This plate carries the rubber safety strip round the rear of a robot. Origin at the robot's centre on the floor, y to the rear.

The strip's outer line runs at x = ±243 from y = 131 back to y = 270, with corners of 75 radius. It pushes over a 3 mm plate edge that lies 22 inside that line, at mid-height z = 66, and grips 8 mm of it. Pressed fully home, it passes on 150 N at any point.

The plate hangs under four posts, 20 diameter, with M6 threads in their lower faces at z = 67.5. They stand at (±185, 150) and (±20, 197).

Two swivel casters turn through the same level. At that height each sweeps a circle of 53 radius about (±112, 172), which must stay free.

Indoor floors, some wet mopping. We need ten a year.

The strip fixes the outer edge and the 3 mm thickness; the casters and posts shape the rest. I laser-cut it from 6061 plate, break the edges on both faces so they don't cut the rubber, and paint it against mop water.

Inside is one large bay, 344 mm wide and reaching back to y = 228, with 45 mm corners. It clears the casters' circles by 7 mm at the sides and 3 mm at the rear.

That leaves a rear strip 20 mm wide, 8 of it inside the rubber. Pressed with 150 N in the middle of a 140 mm span, it sees about 26 MPa, which is low for 6061. Two ears 26 mm wide reach forward between the casters to the inner posts, and the 49 mm side arms meet the outer ones. The screw holes are 6.6 mm.

The part in OpenSCAD (millimetres):

```openscad
// Rear bumper plate. The rear casters swivel on either side of its two ears. z = 0 is its lower face, 64.5 above the floor.

$fn = 192;

ARCH_R = 126;
BUMPER_X = 243;
BUMPER_W = 30;
BUMPER_GRIP = 8;  // 22 of rubber stand outside the plate's edge
BUMPER_REAR_Y = 270;
BUMPER_REAR_R = 75;
BUMPER_PLATE_T = 3;
BUMPER_BAY = [172, 228, 45];
HANGER_EAR_R = 13;
REAR_HANGERS = [[185, 150], [20, 197]];
AXLE_Y = 5;
CLEAR_6 = 6.6;
BUMPER_REAR_END_Y = AXLE_Y + ARCH_R;
SIDES = [-1, 1];
eps = 0.1;

// Each point on the -x and on the +x side.
function both(points) = [for (p = points, s = SIDES) [s * p[0], p[1]]];

// Holes along z, right through the plate.
module holes(places, d) {
    for (p = places)
        translate([p[0], p[1], -eps])
            cylinder(d = d, h = BUMPER_PLATE_T + 2 * eps);
}

module rear_bumper_plan(inset) {
    x = BUMPER_X - inset;
    rear = BUMPER_REAR_Y - inset;
    r = BUMPER_REAR_R - inset;
    hull() {
        translate([-x, BUMPER_REAR_END_Y])
            square([2 * x, rear - r - BUMPER_REAR_END_Y]);
        for (s = SIDES)
            translate([s * (x - r), rear - r])
                circle(r);
    }
}

bay_x = BUMPER_BAY[0];
bay_y = BUMPER_BAY[1];
bay_r = BUMPER_BAY[2];

module bay() {
    offset(r = bay_r)
        square([2 * (bay_x - bay_r), 2 * (bay_y - bay_r)], center = true);
}

module ears() {
    for (p = both([REAR_HANGERS[1]]))
        hull()
            for (y = [p[1], bay_y])
                translate([p[0], y])
                    circle(HANGER_EAR_R);
}

difference() {
    linear_extrude(BUMPER_PLATE_T)
        union() {
            difference() {
                rear_bumper_plan(BUMPER_W - BUMPER_GRIP);
                bay();
            }
            ears();
        }
    holes(both(REAR_HANGERS), CLEAR_6);
}
```
